A talking toy has a 40 mm loudspeaker, 11 g, lying against a baffle inside its shell. This part holds it there and leads the sound out. Take z = 0 at the speaker's front rim, pointing outward, on its axis.

- The rim is 2.6 wide; inside it, 34.8 across, the cone must stay free.
- Behind the rim the speaker's tray, 34.2 across, sits in the baffle's 34.8 hole.
- A foam ring, 40.8 by 34.8 and 1.5 thick, lies on the rim and should be squeezed to 1.
- The baffle offers two bosses, 4.6 across with 1.7 mm pilot holes, at 24 either side of the axis. They end at z 1.4.
- The shell's inner wall comes as near as z 5, and elsewhere over the foam ring lies as far out as z 9.6. Its grille has 61 holes, 2.6 across.
- The speaker must not rattle at 1 W, or shift when the boxed toy is dropped from 1 m.
- Yearly need: 30,000.

The foam decides the heights. Squeezed from 1.5 to 1 mm it puts the ring's face at z 1, while the bosses end at z 1.4, so ring and ears need different undersides. I make a 2 mm ring from z 1 to 3 with two ears 1.6 mm thick that sit on the bosses. The screws then pull down to a hard stop, and the foam gets the same squeeze however tight they are. Sideways the baffle's hole holds the speaker by its tray, with 0.3 mm of play each way.

The ring has the foam's own diameters, 40.8 and 34.8 mm, so it presses on the whole rim and leaves the cone free. The ears are 6 mm wide with 2.4 mm holes for 2.2 mm screws. At z 3 the ring's top leaves 2 mm to the shell at the sides. That clears it, but a flat ring alone doesn't lead the sound out: round it the gap grows to 6.6 mm and comes to some 480 mm², against 320 mm² in the grille's holes, so much of the sound turns back into the shell and cancels with that from the cone's back. So a collar 2 mm thick stands on the ring's inner edge, follows the shell's wall and ends 0.5 mm short of it. Round its 116 mm that leaves only about 60 mm² open. The shell narrows toward its top, so the collar is 6 mm high at the bottom, 4 mm at the top and 2 mm at the sides. The clamp must go on with the high side down: turned over, it would reach 1.5 mm into the shell's wall and jam there. ABS, injection moulded in a plain two-plate tool, does all this without a slide.

The model, in CadQuery:

```python
"""Speaker clamp. Presses the speaker's rim on the baffle through a foam ring; a collar leads its sound from the middle to the shell's grille."""

import math
import cadquery as cq

FINE_DRAFT = 0.7  # degrees, unless another draft is given; here only the collar has it, the other walls and bores are straight
SMALL_CLEAR = 2.4
CASE_BOSS = 6
BAFFLE_HOLE = 34.8
CLAMP_T, CLAMP_EAR_T, CLAMP_SCREW = 3, 1.6, 24
SEAL_D = 40.8
SEAL_GAP = 1
DUCT_T, DUCT_GAP = 2, 0.5  # the collar's thickness, and what it leaves to the shell
SHELL_AXIS, SHELL_R, SHELL_DRAFT = -55, 63.55, 2.97  # the shell's inner wall: z of its upright axis, radius level with the speaker, degrees it leans in toward the top, which is +y


def lean(height, draft=FINE_DRAFT):
    """How far a drafted wall of that height leans."""
    return abs(height) * math.tan(math.radians(draft))


def turned(*points):
    """A solid about z from the corners (radius, z) of its section."""
    return cq.Workplane("XZ").polyline(points).close().revolve(360, (0, 0, 0), (0, 1, 0))


lead = 0.3
r, wall, slope = BAFFLE_HOLE / 2, SHELL_R - DUCT_GAP, lean(SEAL_D, SHELL_DRAFT)
end = SHELL_R + SHELL_AXIS + lean(SEAL_D / 2, SHELL_DRAFT)  # the shell's farthest point over the ring
taper = lean(end - CLAMP_T)

clamp = cq.Workplane("XY").workplane(offset=SEAL_GAP).circle(SEAL_D / 2).extrude(CLAMP_T - SEAL_GAP)

# collar that leads the sound out, cut to follow the shell's wall
shell = (
    turned((0, -SEAL_D), (wall + slope, -SEAL_D), (wall - slope, SEAL_D), (0, SEAL_D))
    .rotate((0, 0, 0), (1, 0, 0), -90)
    .translate((0, 0, SHELL_AXIS))
)
clamp = clamp.union(turned((0, CLAMP_T), (r + DUCT_T, CLAMP_T), (r + DUCT_T - taper, end), (0, end))).intersect(shell)

ears = (
    cq.Workplane("XY")
    .workplane(offset=CLAMP_T)
    .slot2D(2 * CLAMP_SCREW + CASE_BOSS, CASE_BOSS, 90)
    .extrude(-CLAMP_EAR_T)
)
clamp = clamp.union(ears)
clamp = clamp.cut(turned((0, 0), (r, 0), (r, CLAMP_T), (r + taper, end), (0, end)))  # the sound's way

# screw holes with a lead-in at the mouth
clamp = (
    clamp.copyWorkplane(cq.Workplane("XY", origin=(0, 0, CLAMP_T)))
    .pushPoints([(0, -CLAMP_SCREW), (0, CLAMP_SCREW)])
    .cskHole(SMALL_CLEAR, SMALL_CLEAR + 2 * lead, 90)
)

result = clamp
```
